Customers screw their hoses to the back of a chiller at two of these connections, so 4,000 a year. Outward it must offer the common pump connection: M16 x 1 male, 10 mm long, with a 60 degree internal cone, 13 mm at the mouth. It is held in a plastic wall 3 mm thick with a 16.2 mm hole, at the bottom of a hexagonal recess 19.3 mm across flats and 4 mm deep. The recess floor is the datum. From behind, a lock nut M16 x 1, 4 mm high, bears on the wall, and a DN 12 silicone hose with a 7 mm wide clamp comes up to 25 mm behind the datum. Tightening reaches 5 N m. Water, ethanol or a mixture of the two flows through at down to -20 °C.

The recess suggests the stock: 304 stainless hexagon bar, 19 mm across flats. Turning leaves a 5 mm length of hexagon standing, which keeps the port from twisting when a nut is tightened. Everything else is round and comes off the same lathe.

Outside the hexagon stands the M16 x 1 thread, with a 2 mm relief at its root so that the thread can run out. Behind it a second M16 x 1 thread reaches 9 mm back, through the wall and the lock nut. The tail is 12 mm across and ends 42 mm back, with one 13.6 mm crest. The hose covers 17 mm of it, and the clamp sits on the plain part before the crest, so the hose can't creep off.

The bore is 9 mm. At 5 N m the thread pulls with about 1,560 N, and the 14.4 mm relief has 99 mm² of section: 16 MPa. Passivating finishes it.

CAD program (build123d, mm):

```python
"""Port."""

import math
from build123d import *

PORT_H, PORT_BORE, PORT_AF, PORT_MOUTH = 17, 9, 19, 13  # M16 x 1 pump connection with a 60 degree seat
CONE = 0.5 / math.tan(math.radians(30))
PORT_NOSE = [(14.6, PORT_H), (16, PORT_H - 0.7), (16, 7), (14.4, 7), (14.4, 5), (PORT_AF, 5), (22, 4.1)]
PORT_TAIL = [(11.6, -42), (13.6, -38), (12, -38), (12, -9), (14.8, -9), (16, -8.3), (16, -1.5), (14.4, -1.5), (14.4, 0), (PORT_AF, 0), (22, 0.9)]
outline = [(PORT_BORE, PORT_TAIL[0][1]), *PORT_TAIL, *PORT_NOSE[::-1], (PORT_MOUTH, PORT_H), (PORT_BORE, PORT_H - (PORT_MOUTH - PORT_BORE) * CONE)]
flats = PORT_AF

with BuildPart() as piece:
    with BuildSketch(Plane.XZ):
        Polygon(*[(d / 2, z) for d, z in outline], align=None)
    revolve(axis=Axis.Z)
    if flats:
        with BuildSketch():
            RegularPolygon(flats / 2, 6, major_radius=False)
        extrude(amount=100, both=True, mode=Mode.INTERSECT)

result = piece.part
```
